A thin ABS cover sits over a metal beam on a robot's bridge. These supports hold it up and let it be screwed down.

Requirements, measured from the beam's top face:
- The cover's flat ceiling is 49.9 mm up. The support is bonded to it.
- At four of the six places an M4 screw comes up through the beam and reaches 10 mm in. It is undone at each service.
- The other two stand beside a stop button, each 24 mm from its axis. The button's nut, 30 mm across its corners, has to turn between them.
- A blow on the button puts 100 N on each of these two.
- One part for all six places.

The yearly number is 1,800, for dry indoor use.

The support is bonded to ABS, so I make it of ABS too: one solvent or adhesive then suits both sides. It is a plain round piece, turned from bar, 49.9 mm long to fill the height exactly.

Beside the button, the nut's corners reach 15 mm from the axis, which leaves 9 mm for the support's radius. I take a diameter of 14 mm, which keeps 2 mm of air. A load of 100 N on that section is under 1 MPa.

A screw that is undone at each service would soon strip a thread in plastic. The foot therefore has a hole for a heat-set M4 insert. It is 5.6 mm wide, as the usual M4 insert wants. A hole of 5 mm would be 0.6 mm too small: in it the insert pushes molten plastic ahead of it and may not sit straight or flush. The 5.6 mm leave 4.2 mm of wall round the hole. The hole is 14 mm deep, so the screw's 10 mm never reaches its end. The two supports beside the button leave the hole empty, and one part serves all six places.

The part in CadQuery (millimetres):

```python
"""Cap boss."""

import cadquery as cq

HEAVY_SHEET = 3
BRIDGE_Z = 946
BRIDGE_TOP = 1004
BRIDGE_WALL, CAP_WALL = 2.5, 2.6
BEAM_Z = BRIDGE_Z + BRIDGE_WALL
BOSS_D = 14
INSERT_D = 5.6
INSERT_HOLE_L = 14

BOSS_L = BRIDGE_TOP - CAP_WALL - BEAM_Z - HEAVY_SHEET

boss = (
    cq.Workplane("XY")
    .circle(BOSS_D / 2)
    .extrude(BOSS_L)
    .faces("<Z")
    .workplane()
    .hole(INSERT_D, INSERT_HOLE_L)  # for a heat-set insert M4
)

result = boss
```
